Close the bottom of a buoy's plastic housing, always under water; 20 a year.

The datum is the tube's end face, with angles seen from above. The bore is 140.5 mm for 43 mm, with a lead-in. The wall has eight M6 threads at radius 76.5 mm, from 0 degrees, tightened to only 1 N m, and a 4 mm dowel at 22.5 degrees that stands out 6 mm.

A battery pack rests on your part 39 mm inside the tube, on a pad 139 by 120 mm. Outside you carry:

- a power connector at radius 42 mm, 177 degrees: 7/16-20 stud, 22 mm long, with a face seal; its lead turns aside inside
- a guard on four M6 screws at radius 75.5 mm, from -22.5 degrees, which reach 11 mm in
- a zinc disc, 51 mm across, at radius 41 mm, 101 degrees, with its M6 bolt at radius 53 mm and bare contact

Inside pressure can reach 0.34 bar. The pack presses with 0.35 kN.

The guard's screws take knocks, so I want metal threads: 6061, turned, milled and hard anodised, with the zinc's seat masked.

A 12 mm flange covers the tube's end and gives those screws 11 mm of thread. The spigot is 140.25 mm in diameter and 39 mm long, so its rim carries the pack. Two grooves, 135 mm in diameter and 4.4 mm wide, take 3.5 mm O-rings squeezed by 21 percent.

Pressure pushes with 0.034 MPa × 15 500 mm² = 0.53 kN, and the pack adds 0.35 kN. At 1 N m each screw clamps with about 0.83 kN, so eight are ample.

The inside is hollowed to 124 mm for the connector's lead. That leaves a 22 mm floor, as thick as the stud is long. Away from the bolts a 76 mm pocket thins it to 7 mm, or 6 mm under the zinc's edge, and saves 0.18 kg.

The zinc sits in a recess 1 mm deep. Its bolt hole is blind, with 6.5 mm of metal behind it, so it opens no leak.

The model, in build123d:

```python
"""Lower cap. Aluminium, always under water. The disc anode lies on a bare seat; 6.5 of metal is left behind its bolt."""

import math
from build123d import *

M6_CLEAR = 6.6
TUBE_OD = 165
SEAL_D = 140.5
CAP_T, CAP_EDGE, CAP_BOLTS, CAP_BOLT_R = 12, 0.5, 8, 76.5
SPIGOT_PLAY, SPIGOT_L, SPIGOT_LEAD, HOLLOW_D = 0.25, 39, 1, 124
LOWER_HOLLOW = 29
RELIEF_D = 76
RELIEF_L = 15
RELIEF_R = 22
RELIEF_TURN = 320
CORD = 3.5
GROOVE_D = 135
GROOVE_W = 4.4
GROOVES = (25, 33)
DOWEL_D = 4
DOWEL_DEEP = 7
DOWEL_PLAY = 0.2
DOWEL_TURN = 22.5
PORT_D = 11.11
PORT_R = 42
POWER_PORT = 177
ELBOW_HOLE = 11.5
HANGER_HOLE, ANODE_HOLE, PLATE_SCREW_HOLE = (13.5, 16.5), (11, 13), (9, 11)  # tapped and drilled depth of the caps' blind holes
ANODE_SEAT, ANODE_PLAY = 1, 1  # bare metal under the disc anode
ANODE_D = 51
ANODE_R = 41
ANODE_BOLT_R = 53
ANODE_TURN = 101
GUARD_R = 75.5
GUARD_TURN = -22.5
DOWN = (Align.CENTER, Align.CENTER, Align.MAX)


def polar(r, turn):
    return r * math.cos(math.radians(turn)), r * math.sin(math.radians(turn))


def circle_of(r, count, start=0):
    return [polar(r, start + 360 * k / count) for k in range(count)]


def rims(part, radius):
    """The part's round edges of that radius."""
    return part.edges().filter_by(GeomType.CIRCLE).filter_by(lambda e: abs(e.radius - radius) < 1e-3)


def half_section(*points):
    """A section to revolve about Z, from (radius, height) corners."""
    with BuildSketch(Plane.XZ) as section:
        with BuildLine():
            Polyline(*points, close=True)
        make_face()
    return section.sketch


def drilled(d, depth, thread=None, thread_depth=0):
    """The room of a blind hole that runs down from z = 0 and ends in the drill's point."""
    mouth = [(thread / 2, 0), (thread / 2, -thread_depth), (d / 2, -thread_depth)] if thread else [(d / 2, 0)]
    with BuildPart(mode=Mode.PRIVATE) as room:
        revolve(half_section((0, 0), *mouth, (d / 2, -depth), (0, -depth - 0.3 * d)), Axis.Z)
    return room.part


def cap(out, hollow, ports, tapped, elbows=(), pegs=(), screws=(), anode=(), hangers=(), relief=()):
    """An end cap that seats on z = 0; its outer face looks up (out = 1) or down (out = -1)."""
    spigot, floor = (SEAL_D - SPIGOT_PLAY) / 2, SPIGOT_L - hollow
    from_outside, from_inside = (90 - 90 * out, 0, 0), (90 + 90 * out, 0, 0)
    section = [(0, CAP_T), (TUBE_OD / 2, CAP_T), (TUBE_OD / 2, 0), (spigot, 0), (spigot, -SPIGOT_L), (HOLLOW_D / 2, -SPIGOT_L), (HOLLOW_D / 2, -floor), (0, -floor)]
    anode_hole, hanger_hole = (drilled(5, drill, 6, tap) for tap, drill in (ANODE_HOLE, HANGER_HOLE))
    dowel_hole, screw_hole = drilled(DOWEL_D + DOWEL_PLAY, DOWEL_DEEP), drilled(2.5, PLATE_SCREW_HOLE[1], 3, PLATE_SCREW_HOLE[0])
    with BuildPart() as part:
        revolve(half_section(*[(r, out * z) for r, z in section]), Axis.Z)
        chamfer(rims(part, TUBE_OD / 2), CAP_EDGE)
        chamfer(rims(part, spigot).sort_by(lambda e: abs(e.center().Z))[-1], SPIGOT_LEAD)
        for z in GROOVES:
            with BuildSketch(Plane.XZ):
                with Locations((GROOVE_D / 2, -out * z)):
                    Rectangle(2 * CORD, GROOVE_W, align=(Align.MIN, Align.CENTER))
            revolve(axis=Axis.Z, mode=Mode.SUBTRACT)
        with PolarLocations(CAP_BOLT_R, CAP_BOLTS):
            Hole(M6_CLEAR / 2)
        for places, d in ((ports, PORT_D), (elbows, ELBOW_HOLE), (tapped, 6)):
            for xy in places:
                with Locations(xy):
                    Hole(d / 2)
        for places, hole in ((pegs, dowel_hole), (screws, screw_hole)):
            for xy in places:
                with Locations(Location((*xy, out * CAP_T), from_outside)):
                    add(hole, mode=Mode.SUBTRACT)
        for centre, bolt in anode:
            with Locations(Location((*centre, out * CAP_T), from_outside)):
                Cylinder((ANODE_D + ANODE_PLAY) / 2, ANODE_SEAT, align=DOWN, mode=Mode.SUBTRACT)
            with Locations(Location((*bolt, out * (CAP_T - ANODE_SEAT)), from_outside)):
                add(anode_hole, mode=Mode.SUBTRACT)
        for xy in hangers:
            with Locations(Location((*xy, -out * floor), from_inside)):
                add(hanger_hole, mode=Mode.SUBTRACT)
        for xy in relief:
            with Locations(Location((*xy, -out * floor), from_inside)):
                Cylinder(RELIEF_D / 2, RELIEF_L, align=DOWN, mode=Mode.SUBTRACT)
        with Locations(Location(polar(CAP_BOLT_R, DOWEL_TURN), from_inside)):
            add(dowel_hole, mode=Mode.SUBTRACT)
    return part.part


GUARD_HOLES = circle_of(GUARD_R, 4, GUARD_TURN)
LOWER_CAP = dict(out=-1, hollow=LOWER_HOLLOW, ports=[polar(PORT_R, POWER_PORT)], tapped=GUARD_HOLES,
                 anode=[(polar(ANODE_R, ANODE_TURN), polar(ANODE_BOLT_R, ANODE_TURN))], relief=[polar(RELIEF_R, RELIEF_TURN)])

result = cap(**LOWER_CAP)
```
